A cradle with a gripped mould tilts under a fork, driven by a shaft. This part joins shaft and cradle and must also end the tilt. Datum: the shaft's axis, with the cradle hanging level.

- Shaft collar 52 mm across, 48 mm long, with two opposed keys 16 mm wide that stand 4 mm proud.
- The fork's cheeks are 40 mm apart. Its front wall is 42 mm from the axis.
- The fork's roof lies 50 to 62 mm above the axis and has a slot, 54 mm long in the direction of swing and 40 mm wide. The post above it is hollow, 48 mm square inside.
- The cradle's top plate lies 72 mm below the axis and is welded on.
- Tilt must stop at 18° each way.
- Torque up to 983 N m about the shaft, and as much about the cradle's horizontal roll axis, at right angles to it.

One per machine, 40 a year.

Torque enters through the keys: 983 / (2 × 0.026) = 18.9 kN each. On 38 mm of length and 4 mm of height that is 124 MPa, which S355 bears. I mill the part from one block, because boss, neck and stop all pass load to each other. The keyways are broached, as a milling cutter would leave their corners round and the keys wouldn't seat.

It is 38 mm thick, 1 mm clear of each cheek, and an M8 set screw holds it central. The boss has a 40 mm radius and clears the front wall by 2 mm. The keyways point to the neck and the stop, where there is most metal.

The 40 mm wide neck sees 97 MPa from tilting and 102 from rolling, together about 200 MPa at a corner. Radii of 12 mm lead it into the boss.

A tapered horn rises through the roof's slot, to 65 mm above the axis. Its flanks slope so that each lies flat on the slot's end at 18°.

The model, in FreeCAD:

```python
"""Hanger. Its neck runs toward -x, its horn toward +x; two opposed keys share the torque."""

import FreeCAD as App
import Part
from FreeCAD import Vector
from math import cos, radians, sin

ROLL_DROP = 145
TILT_RANGE = 18
KEY_WIDTH, KEY_HEIGHT, KEY_DEPTH = 16, 10, 6
TILT_SEAT = 52
HANGER_KEYWAY = TILT_SEAT / 2 + KEY_HEIGHT - KEY_DEPTH + 0.3
HANGER_T = 38
HANGER_R = 40
HANGER_NECK = 40
HANGER_FOOT_T = 12
SADDLE_T = 15
HORN_TIP, HORN_SLOT = 65, 54  # the hanger's horn ends the tilt against the ends of a slot in the fork's cap
HANGER_SET_TURN = -70  # the set screw that centres the hanger in the fork
ROLL_D = 92
HANGER_DROP = ROLL_DROP - ROLL_D / 2 - SADDLE_T - HANGER_FOOT_T

flank = [(x, (HORN_SLOT / 2 - x * sin(radians(TILT_RANGE))) / cos(radians(TILT_RANGE))) for x in (0, HORN_TIP)]
points = [Vector(x, -y, 0) for x, y in flank] + [Vector(x, y, 0) for x, y in flank[::-1]]
horn = Part.Face(Part.makePolygon(points + points[:1])).extrude(Vector(0, 0, HANGER_T))
neck = Part.makeBox(HANGER_DROP, HANGER_NECK, HANGER_T, Vector(-HANGER_DROP, -HANGER_NECK / 2, 0))
part = Part.makeCylinder(HANGER_R, HANGER_T).multiFuse([neck, horn]).removeSplitter()

# the upright edges where the neck and the horn meet the round body
corners = [
    e for e in part.Edges
    if len(e.Vertexes) == 2
    and abs(e.BoundBox.ZLength - HANGER_T) < 0.01
    and e.BoundBox.XLength < 0.01
    and abs(e.CenterOfMass.x) < HANGER_R
]
part = part.makeFillet(12, corners)

seat = Part.makeCylinder(TILT_SEAT / 2, HANGER_T)
keyway = Part.makeBox(2 * HANGER_KEYWAY, KEY_WIDTH, HANGER_T, Vector(-HANGER_KEYWAY, -KEY_WIDTH / 2, 0))
part = part.cut(seat.fuse(keyway))

out = Vector(cos(radians(HANGER_SET_TURN)), sin(radians(HANGER_SET_TURN)), 0)
set_screw = Part.makeCylinder(8 / 2, HANGER_R / 2, out * HANGER_R + Vector(0, 0, HANGER_T / 2), out * -1)
part = part.cut(set_screw)

result = part.removeSplitter()
Part.show(result)
```
